- At the foot of a vacuum pump's spindle, a spring must preload a 19 x 6 mm ball bearing. This part carries both and floats on O-rings.
- Zero height is the bearing's underside.
- The spring is 18.6 mm across and 1 mm high under load. It pushes the outer ring up with 40 N and stands on a shim of 13 x 19 x 0.5 mm.
- The outer ring must follow the spring as the shaft grows with heat.
- Housing: 24 mm bore from -4.35 to +6, flared over its top 0.8 mm. On its floor lies an O-ring, 21 mm bore, squeezed to 1.35 mm.
- Two more O-rings of 1.5 mm cord fit between part and bore, squeezed by 10%, with 0.15 mm of play at the metal.
- A nut 11 mm across spins on the axis from -7 to 0, at 1,010 Hz, in gas at 3 mbar with traces of solvent.
- Yearly need: 2,000.

If the bearing were tight in its mount, the spring would have to drag the mount and its O-rings along. I make the part a cup with a 19.008 mm bore, so the outer ring slides with 0.008 mm of play and takes the 40 N directly.

The cup is turned from 303 stainless and its bore is ground. It is 9 mm high: 6 for the bearing, 1 for the spring, 0.5 for the shim and 1.5 for the floor. The floor rests on the O-ring below and passes the spring's reaction into it. A 13 mm hole through it clears the spinning nut by 1 mm all round.

Outside, 23.7 mm leaves 0.15 mm a side in the housing. Two grooves, 2 mm wide, give the 1.5 mm cord 1.35 mm of height. They stay below the housing's flare and leave a wall of 1.15 mm beside the bearing.

CAD program (CadQuery, mm):

```python
"""Lower bearing mount. A cup: the spring stands on its floor and pushes the outer ring, which slides in it.

Here z = 0 is the cup's underside, 3 mm below the bearing's.
"""

import cadquery as cq

DAMPER = (2, 1.35)  # groove width and squeezed height for the cords of 1.5 that carry the bearings, squeezed by 10% only
LOWER_BEARING_R = 9.5
BEARING_W = 6
SLIDING_FIT = 0.008
MOUNT_PLAY = 0.15
SHIM_T = 0.5
SPRING_H = 1
LOWER_SEAT_R, CUP_FLOOR, CUP_BORE_R, LOWER_GROOVES = 12, 1.5, 6.5, (4.1, 7.1)
CUP_H, CUP_R = CUP_FLOOR + SHIM_T + SPRING_H + BEARING_W, LOWER_SEAT_R - MOUNT_PLAY
CUP_INSIDE = [
    (LOWER_BEARING_R + SLIDING_FIT / 2, CUP_H), (LOWER_BEARING_R + SLIDING_FIT / 2, CUP_FLOOR), (CUP_BORE_R, CUP_FLOOR), (CUP_BORE_R, 0)]


def seal_groove(bore_r, z, gland):
    """The groove of an O-ring that presses outward in a bore."""
    width, depth = gland
    return (
        cq.Workplane("XY", origin=(0, 0, z - width / 2))
        .circle(bore_r + 1)
        .circle(bore_r - depth)
        .extrude(width)
    )


section = [*CUP_INSIDE, (CUP_R, 0), (CUP_R, CUP_H)]

mount = cq.Workplane("XZ").polyline(section).close().revolve(360, (0, 0, 0), (0, 1, 0))
for z in LOWER_GROOVES:
    mount = mount.cut(seal_groove(LOWER_SEAT_R, z, DAMPER))

result = mount
```
